Cleaning staff pull a 68 mm brush roller out sideways through a hole in a 3 mm steel end plate. This part closes the hole and carries the roller's free end. Datum: the roller's axis and the plate's outer face.

- Hole: 70 across. The plate ends about 25 below the axis, so the hole is open there.
- The roller brings its own bearing, 22 across and 7 wide, from 5.5 inside the face to 1.5 outside. It must slip out by hand.
- A latch turns over the part's edge 30 to 35 from the axis, toward the neighbouring roller, with its underside 5.2 outside the face.
- A 10 × 3 magnet holds the part until it is latched.
- Screw heads, 7.6 across and 2.2 high, stand on the plate: one 41 above the axis and 9 away from the neighbouring roller; at one end of the machine another, 21 above and 41 away, which comes under the part.
- A belt cover runs from the neighbouring roller up to a round end of radius 17, whose middle is 40 toward that roller and 47 above the axis.
- Load: 100 N across the bearing. Water and grit.
- 4,000 a year; no tools to open it.

One moulding in glass-filled nylon does the closing, centring and gripping. The roller's load goes from the bearing into the cap and out through a ring that stands in the plate's hole. The ring starts at 69.5 in the 70 hole, and is cut off about 1 above the plate's lower edge, where the hole is open.

The bearing's pocket is 22.2 across, so the bearing slips out by hand, and a ledge behind it stops it endways. At 100 N the pressure is 100 / (22 × 7) = 0.65 MPa.

The face stands 5 outside the plate, 0.2 under the latch. The hollow behind it is 2.5 deep and clears the screw head under it by 0.3. The outline stays 1.2 below the other head, and its cut corner 3.8 off the belt cover. A hollow grip, 31 × 21 and 10 high, gives wet fingers a hold. The magnet sits in a pocket at the far corner from the latch, so the cap is held at both sides.

Walls are 2.5 with draft outward, and the core forms ring, bearing seat and magnet pocket. The bearing seat's wall runs on into the grip and makes its sides nearly 5 and nearly 6 thick level with the axis, so they may show sink marks. Two shallow grooves mark the face.

The model, in CadQuery:

```python
"""Roller cap. The roller's axis runs along x through y = -223, z = 52; the plate's outer face lies at x = 264, and +x points away from the roller."""

import math
import cadquery as cq

SIDES = (1, -1)
DRAFT = 1  # degrees, on moulded faces
BLEND = 0.5  # the radius of a moulding's inside corners, as a share of its wall
SHEET = 3
ROLLER_D, ROLLER_Z, HEAD_Y, ROLLER_PITCH = 68, 52, -183, 80
SWEEP = (HEAD_Y - ROLLER_PITCH / 2, ROLLER_Z)
END_X = 261
HEAD_Z = 28
END_FACE = END_X + SHEET
IDLE_BEARING = (8, 12.5, 22, 7, 258.5)
CAP_X, CAP_WALL, GRIP_X, GRIP = 269, 2.5, 279, (-239, -208, 49, 70, 3)
CAP = [(-272, HEAD_Z, 10), (-188, HEAD_Z, 3), (-188, 72, 12), (-204, 88, 12), (-272, 88, 3)]
CAP_LINES, CAP_GROOVE = [[(-266, 80), (-212, 80), (-195, 62)], [(-273, 59), (-255, 59)]], (0.8, 0.4, 20)  # grooves in its face: wide, deep, the radius of their bend
CAP_MAGNET = (-262, 38)
MAGNET = (10, 3)


def rect(u0, u1, v0, v1, r=0):
    return [(u0, v0, r), (u1, v0, r), (u1, v1, r), (u0, v1, r)]


def grown(corners, by):
    """The same outline, larger all round by so much. Its corners are convex and run counterclockwise."""
    points = [cq.Vector(y, z) for y, z, _ in corners]
    out = []
    for k, (p, (_, _, r)) in enumerate(zip(points, corners)):
        a, b = (p - points[k - 1]).normalized(), (points[(k + 1) % len(points)] - p).normalized()
        q = p + cq.Vector(a.y + b.y, -a.x - b.x) * (by / (1 + a.dot(b)))
        out.append((q.x, q.y, max(r + by, 0.3)))
    return out


def outline(x, corners):
    """A closed wire across the x axis through corners (y, z, radius), each rounded by its radius."""
    points = [cq.Vector(y, z) for y, z, _ in corners]
    wire = cq.Workplane("YZ", origin=(x, 0, 0))
    for k, (p, (_, _, r)) in enumerate(zip(points, corners)):
        a, b = (points[k - 1] - p).normalized(), (points[(k + 1) % len(points)] - p).normalized()
        half = a.getAngle(b) / 2
        run = r / math.tan(half)
        start, end = p + a * run, p + b * run
        wire = wire.lineTo(start.x, start.y) if k else wire.moveTo(start.x, start.y)
        if r:
            middle = p + (a + b).normalized() * (r / math.sin(half) - r)
            wire = wire.threePointArc((middle.x, middle.y), (end.x, end.y))
    return wire.close()


def drafted(start, end, corners, draft=DRAFT):
    """A prism that has these corners at its start and narrows toward its end."""
    tip = grown(corners, -abs(end - start) * math.tan(math.radians(draft)))
    return cq.Workplane(obj=cq.Solid.makeLoft([outline(start, corners).val(), outline(end, tip).val()], True))


def rod(start, end, y, z, d, draft=0):
    """A round bar, hole or boss of diameter d at its start; with draft it narrows toward its end."""
    long = end - start
    if not draft:
        return cq.Workplane("YZ", origin=(start, y, z)).circle(d / 2).extrude(long)
    tip = d / 2 - long * math.tan(math.radians(draft))
    return cq.Workplane(obj=cq.Solid.makeCone(d / 2, tip, long, cq.Vector(start, y, z), cq.Vector(1, 0, 0)))


def bent(start, end, line, t, radius):
    """Sheet of thickness t whose middle follows a line, with the bends' inner radius."""
    points = [cq.Vector(*p) for p in line]
    ways = [(b - a).normalized() for a, b in zip(points, points[1:])]
    sides = {side: [] for side in SIDES}
    for p, a, b in zip(points, ways[:1] + ways, ways + ways[-1:]):
        turn = round(a.cross(b).z, 6)
        for side, corners in sides.items():
            q = p + cq.Vector(-a.y - b.y, a.x + b.x) * (side * t / 2 / (1 + a.dot(b)))
            corners.append((q.x, q.y, turn and (radius if turn * side > 0 else radius + t)))
    return outline(start, sides[1] + sides[-1][::-1]).extrude(end - start)


def cap_room(depth):
    bodies = []
    for start, end, corners, draft in ((END_FACE, CAP_X, CAP, DRAFT), (CAP_X - CAP_WALL, GRIP_X, rect(*GRIP), 3 * DRAFT)):
        body = drafted(start, end - depth, [(y, z, max(r, 0.8 * depth)) for y, z, r in grown(corners, -depth)], draft)
        bodies.append(body.faces(">X").edges().fillet(BLEND * depth) if depth else body)
    room = bodies[0].union(bodies[1])
    if not depth:
        y0, y1, z0, z1, _ = GRIP
        grip_foot = cq.selectors.BoxSelector((CAP_X - 0.1, y0 - 1, z0 - 1), (CAP_X + 0.1, y1 + 1, z1 + 1))
        room = room.faces(">X").edges().fillet(2)
        room = room.edges(grip_foot).fillet(BLEND * CAP_WALL)
    return room


def cap_feet(spigot, housing):
    """The rings that stand on the cap's floor, with their feet rounded where the grip's hollow leaves them room."""
    floor = CAP_X - CAP_WALL
    plate = cq.Workplane("YZ", origin=(floor, *SWEEP)).rect(3 * ROLLER_D, 3 * ROLLER_D).extrude(GRIP_X - floor)
    return (
        spigot.union(housing.add(plate) if False else housing)
        .union(plate)
        .edges("%CIRCLE")
        .filter(lambda e: abs(e.Center().x - floor) < 0.01 and e.radius() > outside / 2)
        .fillet(BLEND * CAP_WALL)
        .intersect(outline(END_FACE, CAP).extrude(floor - END_FACE))
        .cut(outline(END_FACE, grown(rect(*GRIP), 0.3 - CAP_WALL)).extrude(floor - END_FACE))
    ) if False else (
        spigot.union(housing)
        .union(plate)
        .edges("%CIRCLE")
        .filter(lambda e: abs(e.Center().x - floor) < 0.01 and e.radius() > outside / 2)
        .fillet(BLEND * CAP_WALL)
        .intersect(outline(END_FACE, CAP).extrude(floor - END_FACE))
        .cut(outline(END_FACE, grown(rect(*GRIP), 0.3 - CAP_WALL)).extrude(floor - END_FACE))
    )


_, _, outside, wide, x = IDLE_BEARING
spigot = rod(END_X, CAP_X, *SWEEP, ROLLER_D + 1.5, -DRAFT).cut(rod(END_X, CAP_X, *SWEEP, ROLLER_D - 2.5, DRAFT))
housing = (
    rod(x, GRIP_X, *SWEEP, outside + 4.6, -DRAFT)
    .cut(rod(x, x + wide, *SWEEP, outside + 0.2))
    .cut(rod(x, GRIP_X, *SWEEP, outside - 1.6, DRAFT))
)
within = cap_room(CAP_WALL / 2).union(drafted(END_FACE, x, grown(CAP, -0.2)))
inner = (
    spigot.intersect(within)
    .add(housing.intersect(within))
    .add(cap_feet(spigot, housing).intersect(within))
    .add(rod(END_FACE, CAP_X - 1, *CAP_MAGNET, 15.5, -DRAFT))
)
cap = (
    cap_room(0)
    .cut(cap_room(CAP_WALL))
    .union(inner)
    .cut(rod(END_FACE, END_FACE + MAGNET[1] + 0.05, *CAP_MAGNET, MAGNET[0] + 0.1))
)
for line in CAP_LINES:
    cap = cap.cut(bent(CAP_X - CAP_GROOVE[1], CAP_X, line, CAP_GROOVE[0], CAP_GROOVE[2]))

result = cap
```
